Four of these hold the upper deck of a desktop camera robot above its base plate.

- Both plates are 3 mm plastic with 3.4 mm holes on a 55 mm square; the deck's edge is 4 mm from each hole's centre.
- A servo module hangs 34.2 mm below the deck's underside. At least 10 mm must stay free beneath it for leads, but every extra millimetre raises the head.
- The four together carry about 0.3 kg and a tipping moment of 0.1 N m. A blocked servo twists the deck with 0.85 N m.
- The deck is taken off for travel, so the joint must stand repeated undoing.
- Visible, indoors, to match black parts.
- 80 a year.

The length follows from the module: 34.2 mm plus 10 mm for leads gives 44.2 mm, so I make it 45 mm.

Aluminium 6061-T6 takes a clean M3 thread that survives repeated undoing, and it anodises black. A 6 mm diameter stays 1 mm inside the deck's edge and is a stock bar size. The outside needs no turning: the bar is sawn 1 mm over length, then each end is faced, chamfered 0.3 mm, drilled and tapped in a collet.

Each thread is 8.5 mm deep in an 11 mm drilling. An M3 x 10 screw through a 3 mm plate engages 7 mm and cannot bottom. The middle 23 mm stays solid. The posts stand 38.9 mm from the deck's centre, so a blocked servo puts 850 / (4 × 38.9) = 5.5 N sideways on each, little for this section.

CAD program (CadQuery, mm):

```python
"""Deck standoff."""

import cadquery as cq

M3 = 3
POST_D = 6
POST_L = 45
POST_THREAD = 8.5
POST_DRILL = 11
POST_EDGE = 0.3


def tapped_ends(body):
    """The two M3 holes of a post, each with its tapping drill."""
    for end in (">Z", "<Z"):
        body = body.faces(end).workplane(origin=(0, 0, 0)).hole(M3, POST_THREAD)
        body = body.faces(end).workplane(origin=(0, 0, 0)).hole(2 * 1.25, POST_DRILL)
    return body


post = (
    cq.Workplane("XY")
    .circle(POST_D / 2)
    .extrude(POST_L)
    .edges("%CIRCLE")
    .chamfer(POST_EDGE)
)

result = tapped_ends(post)
```
